Rotor shaft for a 24 V brushed motor that drives a gear directly, 8,000 a year. Datum: the front face of the gear-side bearing; plus runs into the motor.

- Gear-side bearing: bore 15, 7 wide, behind the datum.
- Far bearing: bore 8, 7 wide, from +109.
- Commutator: bore 14, 19 long, from +3.
- Lamination stack: bore 12, 65 long, from +31. Both are pressed on.
- Driven wheel: module 1, 54 teeth, profile shift -0.4, on an axis 33 mm away, from -29.2 to -21.2. It turns 4.5 times slower than the shaft.
- The gear-side bearing is fitted last, from the gear end.
- 5,050 rpm. The wheel's clutch slips at 1.75 N m, so the teeth see 65 N.
- The gears run in grease.

The wheel and the centre distance leave a pinion of 12 teeth with a shift of +0.4, 14.8 mm over the tips. That just passes the 15 mm bearing, so the pinion can be cut on the shaft itself and needs no joint. It is 10 mm wide, to cover the 8 mm wheel with some room. The neck between it and the bearing is 10 mm, below the 10.3 mm tooth root, so the hob runs out freely. The pinion overhangs: 69 N at 18 mm bends the neck by 13 MPa, which is little. From the 17.5 mm collar the shaft steps down to 14, 12 and 8, so commutator, stack and far bearing go on from the other end in that order. I turn it from 16MnCr5, hob and case-harden the pinion, and grind the four seats.

The part in CadQuery (millimetres):

```python
"""Motor shaft."""

from math import acos, cos, degrees, pi, radians, sin, tan
import cadquery as cq


def polar(radius, angle):
    return (radius * cos(radians(angle)), radius * sin(radians(angle)))


PRESSURE_ANGLE = 20
MOTOR_PINION = (1, 12, 0.4, 0.07)


def tip_d(gear):
    return gear[0] * (gear[1] + 2 + 2 * gear[2])


FRONT_FACE = 61
PRESS = 0.008
SHAFT_BEARING = (15, 28, 7, 19.2)
CAP_BEARING = (8, 22, 7, 12.5)
COLLAR_H = 3
PINION_AT = 31
PINION_W = 10
ARMATURE_SEAT_D = 12
COMMUTATOR_SEAT_D = 14
CAP_BEARING_AT = 170
ARMATURE_FIT = 0.015
STACK_AT = 92
STACK_LENGTH = 65
MOTOR_SHAFT = [(tip_d(MOTOR_PINION) - 1, PINION_AT - FRONT_FACE), (tip_d(MOTOR_PINION), PINION_AT + 0.5 - FRONT_FACE), (tip_d(MOTOR_PINION), PINION_AT + PINION_W - FRONT_FACE),
               (10, PINION_AT + PINION_W - FRONT_FACE), (10, -SHAFT_BEARING[2] - 0.5), (14, -SHAFT_BEARING[2] - 0.5), (SHAFT_BEARING[0] + PRESS, -SHAFT_BEARING[2]), (SHAFT_BEARING[0] + PRESS, 0), (17.5, 0), (17.5, COLLAR_H),
               (COMMUTATOR_SEAT_D + ARMATURE_FIT, COLLAR_H), (COMMUTATOR_SEAT_D + ARMATURE_FIT, STACK_AT - 0.5 - FRONT_FACE), (COMMUTATOR_SEAT_D - 0.6, STACK_AT - FRONT_FACE), (ARMATURE_SEAT_D + ARMATURE_FIT, STACK_AT - FRONT_FACE),
               (ARMATURE_SEAT_D + ARMATURE_FIT, STACK_AT + STACK_LENGTH - FRONT_FACE), (ARMATURE_SEAT_D - 0.4, STACK_AT + STACK_LENGTH + 1 - FRONT_FACE), (ARMATURE_SEAT_D - 0.4, CAP_BEARING_AT - FRONT_FACE), (CAP_BEARING[0] + PRESS, CAP_BEARING_AT - FRONT_FACE),
               (CAP_BEARING[0] + PRESS, CAP_BEARING_AT + CAP_BEARING[2] - 0.4 - FRONT_FACE), (CAP_BEARING[0] - 0.8, CAP_BEARING_AT + CAP_BEARING[2] - FRONT_FACE)]


def section(outside):
    """Half section of a turned piece; the outline runs toward +Z."""
    outline = [(0, outside[0][1]), *outside, (0, outside[-1][1])]
    return cq.Workplane("XZ").polyline([(d / 2, z) for d, z in outline]).close()


def teeth(gear, z0, z1):
    """Involute spur gear with a tooth on +X."""
    module, count, shift, thinning = gear
    angle = radians(PRESSURE_ANGLE)
    pitch_r, tip_r = module * count / 2, tip_d(gear) / 2
    base_r, root_r = pitch_r * cos(angle), tip_r - 2.25 * module
    foot_r = root_r + 0.22 * module

    def half(r):
        lean = acos(min(base_r / r, 1))
        return degrees((pi / 2 + 2 * shift * tan(angle)) / count - thinning / (2 * pitch_r) + tan(angle) - angle - tan(lean) + lean)

    start = max(base_r, foot_r)
    radii = [start + (tip_r - start) * f for f in (0, 0.12, 0.35, 0.65, 1)]
    step = 360 / count
    outline = cq.Workplane("XY", origin=(0, 0, z0)).moveTo(*polar(foot_r, -half(start)))
    for k in range(count):
        mid = k * step
        if start > foot_r:
            outline = outline.lineTo(*polar(start, mid - half(start)))
        outline = (
            outline
            .spline([polar(r, mid - half(r)) for r in radii[1:]], includeCurrent=True)
            .threePointArc(polar(tip_r, mid), polar(tip_r, mid + half(tip_r)))
            .spline([polar(r, mid + half(r)) for r in radii[-2::-1]], includeCurrent=True)
        )
        if start > foot_r:
            outline = outline.lineTo(*polar(foot_r, mid + half(start)))
        outline = outline.threePointArc(polar(root_r, mid + step / 2), polar(foot_r, mid + step - half(start)))
    return outline.close().extrude(z1 - z0)


def tooth_gaps(gear, z0, z1):
    """The gaps of a pinion, to be cut from a turned blank."""
    return (
        cq.Workplane("XY", origin=(0, 0, z0))
        .circle(tip_d(gear) / 2 + 1)
        .extrude(z1 - z0)
        .cut(teeth(gear, z0, z1))
    )


result = (
    section(MOTOR_SHAFT)
    .revolve(360, (0, 0, 0), (0, 1, 0))
    .cut(tooth_gaps(MOTOR_PINION, PINION_AT - FRONT_FACE, PINION_AT + PINION_W - FRONT_FACE))
)
```
